The common terminal of a 12 V changeover relay brings 40 A from a harness receptacle to a flexible copper braid. Outside, it is a 6.3 x 0.8 mm blade to ISO 8092, standing out 11 mm from the base's outer face (z = 0). The base has a 6.4 x 0.9 mm slot with a seat at z = 2.4, and a pocket floor outside at z = 1 against which the blade can be secured. The braid's end, 3.6 x 0.4 mm, needs a flat face square to the blade's width. That face lies 2.9 mm from the blade's centreline along its width; the braid's end is centred 3.3 mm to one side of the blade's plane, at z = 4 to 5.8. A tower stands 5.7 mm to that side, and the braid crosses above z = 5.9. The receptacle pushes and pulls with 60 N, and the press tools can't coin. The works needs 1,000,000 a year.

C260 brass strip, 0.8 mm thick, makes blade and braid landing in one piece, so the current crosses no extra joint. It comes from a progressive die.

One edge of the blade turns through 90° into a strap, with a 1 mm inside radius. The strap spans z = 2.4 to 5.8 and ends 5.2 mm from the blade's plane, 0.5 mm short of the tower. The braid is welded to its back. A 0.8 mm relief frees the bend from the blade below. The neck left there is 3.45 x 0.8 mm, so 60 N gives 22 MPa of plain tension, and about 76 MPa with the bending from its 1.4 mm offset.

A shoulder on one side and the strap's lower edge on the other stop the blade being pulled out. Against pushing, a chisel ploughs up a lug 3.4 mm wide once the blade is fitted. It bears on the pocket's floor with about 32 MPa. The same staking tool forms the tip's lead-in, since the die can't.

CAD program (FreeCAD, mm):

```python
"""Terminal 30. The common blade; the braid is welded to the back of its strap."""

import math

import FreeCAD as App
import Part
from FreeCAD import Vector

BLADE_W, BLADE_T, BLADE_L = 6.3, 0.8, 11
TIP, TIP_COIN, DETENT_D, DETENT_Z = 1, 0.2, 1.7, -7
Y_87 = -10
Y_30 = Y_87 + 17.9
LUG_L = 0.9
LUG_H = 0.6
LUG_30_W = 3.4
FURROW_L = 2.1
POCKET_DEPTH = 1
BEND_R = 1
EDGE_R = 0.4
SHOULDER = 1.25
SEAT_Z = 2.4
STRAP_Y, STRAP_END, STRAP_TOP, RELIEF = 10, 5.2, 5.8, 0.8
STRAP_X = STRAP_Y - Y_30 - BEND_R  # where the strap of terminal 30 starts to bend
BLADE = [(BLADE_W / 2 - TIP, -BLADE_L), (BLADE_W / 2, TIP - BLADE_L)]
SHOULDERED = BLADE + [(BLADE_W / 2, SEAT_Z), (BLADE_W / 2 + SHOULDER, SEAT_Z)]
STEM_30 = BLADE + [(BLADE_W / 2, SEAT_Z - RELIEF), (STRAP_X - RELIEF, SEAT_Z - RELIEF),
                   (STRAP_X - RELIEF, SEAT_Z)]
BACK_30 = SHOULDERED + [(BLADE_W / 2 + SHOULDER, STRAP_TOP)]  # its left half


def mirrored(half):
    return [(-x, y) for x, y in reversed(half)]


def prism(points, direction):
    """A closed outline extruded along a vector."""
    return Part.Face(Part.makePolygon(points + points[:1])).extrude(direction)


def wedge(face_y, top_z, width, length, height):
    """A lug or dent on a blade's face that grows toward the base."""
    outline = [(face_y, top_z - length), (face_y, top_z), (face_y - height, top_z)]
    return prism([Vector(-width / 2, y, z) for y, z in outline], Vector(width, 0, 0))


# the flat stamping, with its corners and the relief beside the bend rounded
outline = STEM_30 + [(STRAP_X, SEAT_Z), (STRAP_X, STRAP_TOP)] + mirrored(BACK_30)
plate = prism([Vector(x, -BLADE_T / 2, z) for x, z in outline], Vector(0, BLADE_T, 0))
corners = [e for e in plate.Edges
           if e.BoundBox.YLength > BLADE_T / 2 and abs(e.CenterOfMass.x) > STRAP_X + 0.1]
plate = plate.makeFillet(EDGE_R, corners)
corners = [e for e in plate.Edges
           if e.BoundBox.YLength > BLADE_T / 2
           and abs(e.CenterOfMass.x - (STRAP_X - RELIEF)) < 0.01]
plate = plate.makeFillet(RELIEF / 3, corners)

# the strap, drawn from above about the axis of its bend
strap_y = -BLADE_T / 2 - BEND_R
outer_r = BEND_R + BLADE_T
end_y = -STRAP_END - strap_y
c45 = math.sqrt(0.5)
profile = Part.Wire([
    Part.makeLine(Vector(0, BEND_R, 0), Vector(0, outer_r, 0)),
    Part.Arc(Vector(0, outer_r, 0), Vector(outer_r * c45, outer_r * c45, 0),
             Vector(outer_r, 0, 0)).toShape(),
    Part.makeLine(Vector(outer_r, 0, 0), Vector(outer_r, end_y, 0)),
    Part.makeLine(Vector(outer_r, end_y, 0), Vector(BEND_R, end_y, 0)),
    Part.makeLine(Vector(BEND_R, end_y, 0), Vector(BEND_R, 0, 0)),
    Part.Arc(Vector(BEND_R, 0, 0), Vector(BEND_R * c45, BEND_R * c45, 0),
             Vector(0, BEND_R, 0)).toShape(),
])
profile.translate(Vector(STRAP_X, strap_y, SEAT_Z))
strap = Part.Face(profile).extrude(Vector(0, 0, STRAP_TOP - SEAT_Z))
corners = [e for e in strap.Edges
           if e.BoundBox.XLength > BLADE_T / 2 and e.CenterOfMass.y < -STRAP_END + 0.01]
strap = strap.makeFillet(EDGE_R, corners)

# the blade's detent hole and its lead-in
detent = Part.makeCylinder(DETENT_D / 2, BLADE_T, Vector(0, -BLADE_T / 2, DETENT_Z), Vector(0, 1, 0))
outline = [(BLADE_T / 2 - TIP_COIN, -BLADE_L), (BLADE_T / 2, -BLADE_L), (BLADE_T / 2, TIP - BLADE_L)]
coin = prism([Vector(-BLADE_W / 2, y, z) for y, z in outline], Vector(BLADE_W, 0, 0))
terminal = plate.fuse(strap).removeSplitter()
terminal = terminal.cut(detent).cut(coin).cut(coin.mirror(Vector(0, 0, 0), Vector(0, 1, 0)))

# a chisel ploughs the furrow's metal up against the floor of the base's pocket
terminal = terminal.cut(
    wedge(-BLADE_T / 2, POCKET_DEPTH - LUG_L, LUG_30_W, FURROW_L, -LUG_H * LUG_L / FURROW_L)
).fuse(wedge(-BLADE_T / 2, POCKET_DEPTH, LUG_30_W, LUG_L, LUG_H))

result = terminal.removeSplitter()
Part.show(result)
```
